This plate clamps a bead-foam jet body down onto its inner frame, and it is in plain view on the aircraft's back.

Origin: rotor centre, x aft, z from the frame datum. Four frame posts stand at (±20.2, ±10), tops at z 30.6, about 3.2 mm across there, each with a pilot for a 1.4 mm screw with a 2.7 mm head. The foam's surface lies at z 33.2 near the sides. Along the centreline it rises 0.8 mm above that at x -20.2 and dips 1.2 mm below at x +20.2. Open air ducts limit the room to x ±25 and y ±20. The foam dents under a bare screw head, and its clamping must not depend on the operator's torque. Falls of 1 m happen. 100,000 a year.

Foam dents under point loads, so the plate's job is area. A 48 x 28.5 mm ring with a 34 x 15 window bears on about 750 mm² outside its cups, against 17 mm² under four bare screw heads, less their shanks. The length stops 1 mm short of the front and rear ducts. The window saves weight where no screw pulls.

It is injection moulded in smoke-tinted ABS, 1.3 mm thick. The slab is crowned at the front and dished at the rear to follow the back.

Four cups, 5.2 mm across, reach down to the posts. Each has a 1 mm floor that seats on the post top, so the screw tightens plastic on plastic and the foam is squeezed by a fixed amount. A 0.8 mm skirt fits over the post and locates the plate. The screw heads sink below the surface in the cups. Shallow panel lines dress the surface.

The part in FreeCAD (millimetres):

```python
"""Top plate."""

import math
import FreeCAD as App
import Part
from FreeCAD import Vector

DRAFT = 1
PLATE_LONG, PLATE_WIDE, PLATE_R, PLATE_T, PLATE_TOP = 48, 28.5, 5, 1.3, 34.5
WINDOW_LONG, WINDOW_WIDE, PLATE_CROWN = 34, 15, 1
PLATE_LINES, CROWN_LINES = (-8, 0, 8), (-3, 3)   # panel lines across the long bars and the front one
POST_X, POST_Y, POST_D, POST_TOP = 20.2, 10, 3.4, 30.6
CUP_D, CUP_BORE, CUP_FLOOR, CUP_SKIRT = 5.2, 3.1, 1, 0.8
CLEAR_D = 1.6
POSTS = [(i * POST_X, j * POST_Y) for i in (-1, 1) for j in (-1, 1)]
LEAN = math.tan(math.radians(DRAFT))


def pin(x, y, d, z0, z1, lean=LEAN):
    """A round pin with draft: d across at z0, and narrower by lean towards z1."""
    high, base, axis = abs(z1 - z0), Vector(x, y, z0), Vector(0, 0, z1 - z0)
    if lean:
        return Part.makeCone(d / 2, d / 2 - lean * high, high, base, axis)
    return Part.makeCylinder(d / 2, high, base, axis)


def box(long, wide, high, x, y, z):
    """A box centred on x and y, standing on z."""
    return Part.makeBox(long, wide, high, Vector(x - long / 2, y - wide / 2, z))


def rounded_box(long, wide, r, high, z):
    """A centred box with round upright edges, standing on z."""
    block = box(long, wide, high, 0, 0, z)
    return block.makeFillet(r, [e for e in block.Edges if e.BoundBox.ZLength > high / 2])


def plate_loft(low, high, reach=PLATE_LONG / 2 + 2):
    """A slab that follows the back: crowned at the front bar, dished at the rear one."""
    sections = []
    for x in (-reach, reach):
        crown, rows = -0.2 - PLATE_CROWN * x / POST_X, []
        for z in (low, high):
            # level at both ends, and crown high in the middle
            poles = [Vector(x, -7, z), Vector(x, -14 / 3, z), Vector(x, 0, z + 2 * crown),
                     Vector(x, 14 / 3, z), Vector(x, 7, z)]
            curve = Part.BSplineCurve()
            curve.buildFromPolesMultsKnots(poles, [4, 1, 4], [0, 1, 2], False, 3)
            rows.append([
                Part.makeLine(Vector(x, -PLATE_WIDE, z), Vector(x, -7, z)),
                curve.toShape(),
                Part.makeLine(Vector(x, 7, z), Vector(x, PLATE_WIDE, z)),
            ])
        left, right = [Part.makeLine(Vector(x, s * PLATE_WIDE, low), Vector(x, s * PLATE_WIDE, high)) for s in (-1, 1)]
        sections.append(Part.Wire(rows[0] + [right] + rows[1][::-1] + [left]))
    return Part.makeLoft(sections, True, True)


plate = rounded_box(PLATE_LONG, PLATE_WIDE, PLATE_R, 8, POST_TOP)
plate = plate.cut(rounded_box(WINDOW_LONG, WINDOW_WIDE, 1.5, 8, POST_TOP))
plate = plate.common(plate_loft(PLATE_TOP - PLATE_T, PLATE_TOP))

for x in PLATE_LINES:
    for s in (-1, 1):
        plate = plate.cut(box(0.5, 8, 1, x, s * (PLATE_WIDE + WINDOW_WIDE) / 4, PLATE_TOP - 0.15))

crown_slab = plate_loft(PLATE_TOP - 0.15, PLATE_TOP + 1)
for y in CROWN_LINES:
    line = box(9, 0.5, 8, -(PLATE_LONG + WINDOW_LONG) / 4, y, POST_TOP)
    plate = plate.cut(line.common(crown_slab))

for x, y in POSTS:              # cups that sink the screw heads and fit over the posts
    plate = plate.fuse(pin(x, y, CUP_D, PLATE_TOP - PLATE_T / 2, POST_TOP - CUP_SKIRT)).removeSplitter()
    plate = plate.cut(pin(x, y, CUP_BORE + 0.1, PLATE_TOP + 0.1, POST_TOP + CUP_FLOOR))
    plate = plate.cut(pin(x, y, POST_D + 0.1, POST_TOP - CUP_SKIRT, POST_TOP, 0.12))
    plate = plate.cut(pin(x, y, CLEAR_D, POST_TOP - 1, PLATE_TOP, 0))

result = plate.removeSplitter()
Part.show(result)
```
